Each steel ring of a pair of thinning scissors needs a soft liner between metal and finger. The ring is 5 mm thick. Its oval bore is crowned: 20.1 x 17.1 mm at mid-thickness, widening smoothly to about 23 x 20 mm at both faces.

With the liner in place, the finger opening must be at least 16 x 14 mm. Stylists with thick fingers take the liner out by hand, and it must go back in as easily. It must stay put while a thumb pushes with up to 30 N, hundreds of times a haircut. The scissors go into a pouch pocket 8 mm deep, so the liner cannot be thicker than that. Expect wet hair, alcohol wipes and oil. Two go into each pair, 12,000 a year.

A liner that snaps over the crown needs neither glue nor tools, so it has to be elastic: moulded NBR rubber, which also stands oil.

The outside is an oval of 22.5 x 19.5 mm with a groove that follows the crown. At mid-thickness the groove is 1.2 mm deep, so a lip on each side holds the liner against the thumb. It leaves a wall of 0.8 mm, thin enough to fold for fitting. The mould forms the groove with a split middle plate that draws out sideways.

The opening is 18.5 x 15.5 mm at its waist and flares by 0.6 mm all round toward the faces, so no edge presses on the finger. At 6.2 mm high, the liner stands 0.6 mm proud of the steel on both sides, and its rims are rounded to 0.4 mm.

CAD program (CadQuery, mm):

```python
"""Ring insert."""

import cadquery as cq

OPENING, INSERT_W = (18.5, 15.5), 2
INSERT_H, INSERT_WALL, INSERT_FLARE, INSERT_R = 6.2, 0.8, 0.6, 0.4
CROWN = 2.2  # the ring's bore widens by this toward the insert's faces


def waisted_oval(grow, flare):
    """The finger opening, larger by grow at its waist and by flare more at the insert's faces."""
    waist = [size / 2 + grow for size in OPENING]
    face = [radius + flare for radius in waist]
    return (
        cq.Workplane("XY", origin=(0, 0, -INSERT_H / 2))
        .ellipse(*face)
        .workplane(offset=INSERT_H / 2)
        .ellipse(*waist)
        .workplane(offset=INSERT_H / 2)
        .ellipse(*face)
        .loft()
    )


insert = (
    cq.Workplane("XY")
    .ellipse(*(size / 2 + INSERT_W for size in OPENING))
    .extrude(INSERT_H / 2, both=True)
    .cut(waisted_oval(0, INSERT_FLARE))
    .faces("|Z")
    .edges()
    .fillet(INSERT_R)
    .intersect(waisted_oval(INSERT_WALL, CROWN))  # groove for the ring's crown
)

result = insert
```
